This part carries a 39 mm track roller on a steel carriage plate. Measured from the plate's front face, the roller's inner ring reaches from 0 to 17.5 mm in front; its bore is 15 mm (0 to -0.008) with 0.6 mm end chamfers, and it must be clamped and not turn. The plate, 5 to 8 mm thick, has a 12 H7 hole. Behind it go a 2.5 mm lock washer and an M12 × 1.25 nut, 10.8 mm high on a 5 mm plate or 6 mm high on thicker ones, tightened to 45 N·m while a hand tool holds the part from the front. There is room for 22 mm each way from the face, and a seal with a 20.2 mm bore must pass over the front end. The worst load is a 4.9 kN shock across the axis, 9.35 mm in front of the plate. We need 50,000 a year, for indoor use.

The shock bends the part by 4900 × 9.35 = 45,800 N·mm at the plate. On the 11.99 mm pilot that is 271 MPa, and the nut's pull of about 18.8 kN adds 166 MPa. 42CrMo4 at 32 HRC carries both.

At this volume it is cold headed with its socket, and the thread is rolled; head, seat and pilot are then ground. The head is 18.5 mm across to pass the seal and only 2.5 mm high to stay within the room. Its socket takes a 6 mm hexagon key.

The seat is drawn at 15.01 mm for a light press fit, and the 0.5 mm fillet under the head clears the ring's chamfer. The step down to the pilot ends 0.5 mm in front of the plate, so the nut clamps the ring. The pilot enters the plate by 5 mm. The full thread starts 6.9 mm behind the face, before the nut on the thinnest plate, and the tip at 19.8 mm passes both nuts.

CAD program (CadQuery, mm):

```python
"""Stud, head up. z = 0 is the middle of the roller's tread, 9.35 mm in front of the plate's face (MOUNT_Z)."""

import cadquery as cq
from math import cos, radians, tan

BORE_D, PRESS = 15, 0.01  # the inner ring's bore, and its mean interference on the stud's k5 seat
WIDTH = 16.3
FACE = WIDTH / 2
INNER_WIDTH = 17.5  # it stands out at the rear and keeps the tread clear of the carriage
MOUNT_Z = FACE - INNER_WIDTH  # the face that bears on the carriage
LENGTH = 39.8
HEAD_D, HEAD_H, HEAD_EDGE = 18.5, 2.5, 0.3
TOP = FACE + HEAD_H
TIP = TOP - LENGTH
SOCKET_AF, SINK_D = 6.08, 7.7  # ISO 4762 size 6 (6.02 to 6.14), for an ISO 2936 hexagon key
SOCKET_DEPTH = 6
SEAT_D, HEAD_FILLET = BORE_D + PRESS, 0.5
PILOT_D, PILOT_L = 11.99, 5  # 12 g6, for a 12 H7 hole in the carriage's plate
THREAD_D, THREAD_PITCH = 12, 1.25
NECK_D = THREAD_D - 0.65 * THREAD_PITCH  # the rolled thread runs out on this, under the washer
TIP_CHAMFER, STEP_ANGLE = 0.8, 30
SETBACK = 0.5  # the seat's step ends short of the plate, so the nut clamps the inner ring
STEP_Z, PILOT_Z = MOUNT_Z + SETBACK, MOUNT_Z - PILOT_L
SEAT_Z = STEP_Z + (SEAT_D - PILOT_D) / 2 / tan(radians(STEP_ANGLE))
NECK_Z = PILOT_Z - (PILOT_D - NECK_D) / 2 / tan(radians(STEP_ANGLE))
THREAD_Z = NECK_Z - THREAD_PITCH


def rim(diameter, z):
    """A selector for the circular edge of the given diameter and height."""
    return lambda e: (e.geomType() == "CIRCLE" and abs(e.radius() - diameter / 2) < 1e-3
                      and abs(e.Center().z - z) < 1e-3)


sink = (SINK_D - SOCKET_AF) / 2
stud = (
    cq.Workplane("XZ")
    .polyline([(0, TIP), (THREAD_D / 2, TIP), (THREAD_D / 2, THREAD_Z), (NECK_D / 2, THREAD_Z), (NECK_D / 2, NECK_Z),
               (PILOT_D / 2, PILOT_Z), (PILOT_D / 2, STEP_Z), (SEAT_D / 2, SEAT_Z), (SEAT_D / 2, FACE),
               (HEAD_D / 2, FACE), (HEAD_D / 2, TOP), (SINK_D / 2, TOP), (SOCKET_AF / 2 - sink, TOP - 2 * sink),
               (0, TOP - 2 * sink)])
    .close()
    .revolve(360, (0, 0, 0), (0, 1, 0))
)
stud = stud.edges().filter(rim(SEAT_D, FACE)).fillet(HEAD_FILLET)
stud = stud.edges().filter(rim(HEAD_D, TOP)).fillet(HEAD_EDGE)
stud = stud.edges().filter(rim(THREAD_D, TIP)).chamfer(TIP_CHAMFER)

socket = (
    cq.Workplane("XY", origin=(0, 0, TOP))
    .polygon(6, SOCKET_AF / cos(radians(30)))
    .extrude(-SOCKET_DEPTH)
)

result = stud.cut(socket)
```
